Closes the underside of a model locomotive's frame. Datum: first axle x = 0, frame middle y = 0, rail top z = 0; mm.

- Frame: underside z 2.7, 6 wide, x -14.7 to 39.7, then a post of 3.2 diameter down to z 2.7 at x 42.5; M1.6 holes at x -7.2, 26.8, 42.5 for countersunk screws, head 3 wide and 0.95 deep.
- Axles: 1.5 diameter, z 4, x 0, 10.2, 20.4, 30.6, in slots open below.
- Gears on the middle two: 6.6 over the tips, y 0.9 to 1.9; hubs 2.8 diameter, y -1.3 to 0.9; both float 0.15 to each side with their axles.
- Two contact strips, 0.12 thick: 0.8 holes at x -0.5, 15.3, 31.1, y ±2.55. Leads pass up at x 35.8, y ±1.5.
- Coupler shank, underside z 3.2, kept from folding down behind x -14.7. It lies in a slot in the frame, open below, 2.3 wide at the mouth and 2 at the spring. Its tail ends at x -12.9; the spring behind, 1.8 diameter, underside z 3.8, reaches x -9.7.
- Drawbar underside z 2.8, at x 42.5.
- Carries dummy rail guards over the rails (y 4.5 to 5.3), ahead of the wheels.
- At least 0.5 above the rail; damp rooms.
- 10,000 a year.

The keeper is long, thin and held by screws up to 34 mm apart, so swelling matters most. Nylon growing 0.3 % in damp air could bow about 1.2 mm toward the rails. Moulded acetal takes up far less water.

The plate is 0.9 mm thick, which is less than the 0.95 mm screw head. A keel 0.4 mm deep along the middle gives the heads 1.3 mm to sink into, and separates the two contact strips, which are live.

Pads rise into the axle slots and stop 0.1 mm below the axles, so they hold the wheels in without rubbing. Slots let the gear teeth through, and round hollows clear their hubs.

At the front, a ledge at 3.2 mm carries the coupler's shank. Six moulded studs go through the contact strips and are staked hot, which saves screws. The rail guards end 0.7 mm above the rail.

CAD program (CadQuery, mm):

```python
"""Keeper."""

import cadquery as cq

SIDES = (-1, 1)  # left and right
AXLE_PITCH = 10.2
DRIVER_D = 8
AXLE_D = 1.5
AXLES = [k * AXLE_PITCH for k in range(4)]
AXLE_Z, MID_X = DRIVER_D / 2, 1.5 * AXLE_PITCH
HUB_D = 2.8
GEAR_Y = 0.9
GEAR_POCKET = 2.1
COLLAR_Y = -1.3
FRAME_Y = 3
FRAME_Z = 2.7
KEEPER_T, KEEL_H, KEEL_Y = 0.9, 0.4, 1.75
KEEPER_Z = FRAME_Z - KEEPER_T
KEEL_Z = KEEPER_Z - KEEL_H
SCREW_HOLE = 1.8
SCREW_HEAD = 3
SCREW_RIM = 0.25
DRAWBAR_X = 42.5
KEEPER_SCREWS = (-7.2, 26.8, DRAWBAR_X)
PICKUP_T = 0.12
PICKUP_Y = 2.55
STUD_HOLE = 0.8
STUDS = (-15.8, 0, 15.8)
LEAD_X = 35.8
FRONT_X = -14.7
POCKET_L = 5
HINGE_X = 1.4
HINGE_Z = 3.2


def block(xs, ys, zs):
    """A box between two x, two y and two z; one number for ys is a half width."""
    y0, y1 = ys if isinstance(ys, tuple) else (-ys, ys)
    return (
        cq.Workplane("XY", origin=(xs[0], y0, zs[0]))
        .box(xs[1] - xs[0], y1 - y0, zs[1] - zs[0], centered=False)
    )


def screw_hole(depth):
    """Clearance and countersink for a screw put in from below, whose head's top is at the origin."""
    r, head = SCREW_HOLE / 2, SCREW_HEAD / 2 + 0.05
    return (
        cq.Workplane("XZ")
        .polyline([
            (0, 0),
            (head, 0),
            (head, SCREW_RIM - 0.05),
            (r, SCREW_HEAD / 2 + SCREW_RIM - r),
            (r, depth),
            (0, depth),
        ])
        .close()
        .revolve(360, (0, 0), (0, 1))
    )


def studs(places, z):
    """Under a face at z, drawn as staked hot over a contact strip; moulded as plain pins, 0.7 in diameter and 0.89 long."""
    head, high = 1.2, 0.25
    shanks = cq.Workplane("XY", origin=(0, 0, z)).pushPoints(places).circle(STUD_HOLE / 2).extrude(-PICKUP_T)
    heads = cq.Workplane("XY", origin=(0, 0, z - PICKUP_T)).pushPoints(places).circle(head / 2).extrude(-high)
    return shanks.union(heads)


def coupler_bed():
    """The keeper's ledge under the coupler's shank, and its rib behind the tail and under the spring."""
    ledge = block((0, HINGE_X - 0.55), 1.05, (FRAME_Z, HINGE_Z))
    rib = block((HINGE_X + 0.9, POCKET_L - 0.2), 0.45, (FRAME_Z, 3.6))
    return ledge.union(rib)


keeper = (
    cq.Workplane("XZ")
    .polyline([
        (FRONT_X, FRAME_Z),
        (FRONT_X, FRAME_Z - 0.5),
        (FRONT_X + 2, KEEPER_Z),
        (DRAWBAR_X, KEEPER_Z),
        (DRAWBAR_X, FRAME_Z),
    ])
    .close()
    .extrude(FRAME_Y, both=True)
)
keeper = keeper.union(cq.Workplane("XY", origin=(DRAWBAR_X, 0, KEEPER_Z)).circle(FRAME_Y).extrude(KEEPER_T))
keeper = keeper.union(block((-11.3, -9.8), 5.3, (KEEPER_Z, FRAME_Z)))
keeper = keeper.union(coupler_bed().translate((FRONT_X, 0, 0)))

# the keel takes the screws' heads and parts the pickups
keel = block((KEEPER_SCREWS[0] - 2.2, DRAWBAR_X + 2.2), KEEL_Y, (KEEL_Z, KEEPER_Z)).edges("|Z").fillet(1.5)
bosses = (
    cq.Workplane("XY", origin=(0, 0, KEEL_Z))
    .pushPoints([(x, 0) for x in KEEPER_SCREWS])
    .circle((SCREW_HEAD + 1.2) / 2)
    .extrude(KEEL_H)
)
keeper = keeper.union(keel).union(bosses)
for x in KEEPER_SCREWS:
    keeper = keeper.cut(screw_hole(FRAME_Z - KEEL_Z).translate((x, 0, KEEL_Z)))

keeper = keeper.union(studs([(MID_X + u, s * PICKUP_Y) for u in STUDS for s in SIDES], KEEPER_Z))

for y in (-4.4, 5.3):
    rail_guard = (
        cq.Workplane("XZ", origin=(0, y, 0))
        .polyline([(-11.3, KEEPER_Z), (-10.8, 0.7), (-10.1, 0.7), (-9.8, KEEPER_Z)])
        .close()
        .extrude(0.9)
    )
    keeper = keeper.union(rail_guard)

pad_y = GEAR_POCKET + 0.15
axle_pads = (
    cq.Workplane("XY", origin=(0, 0, FRAME_Z))
    .pushPoints([(x, s * (pad_y + FRAME_Y) / 2) for x in AXLES for s in SIDES])
    .rect(1.4, FRAME_Y - pad_y)
    .extrude(AXLE_Z - AXLE_D / 2 - 0.1 - FRAME_Z)
)
keeper = keeper.union(axle_pads)

lead_holes = (
    cq.Workplane("XY", origin=(LEAD_X, 0, KEEL_Z))
    .pushPoints([(0, s * 1.5) for s in SIDES])
    .circle(0.5)
    .extrude(FRAME_Z - KEEL_Z)
)
keeper = keeper.cut(lead_holes)

for x in AXLES[1:3]:
    gear_slot = block((x - 3.3, x + 3.3), (GEAR_Y - 0.25, GEAR_POCKET + 0.1), (KEEL_Z, FRAME_Z))
    hub_room = (
        cq.Workplane("XZ", origin=(x, GEAR_Y, AXLE_Z))
        .circle((HUB_D + 0.5) / 2)
        .extrude(GEAR_Y - COLLAR_Y + 0.3)
    )
    keeper = keeper.cut(gear_slot).cut(hub_room)

result = keeper
```
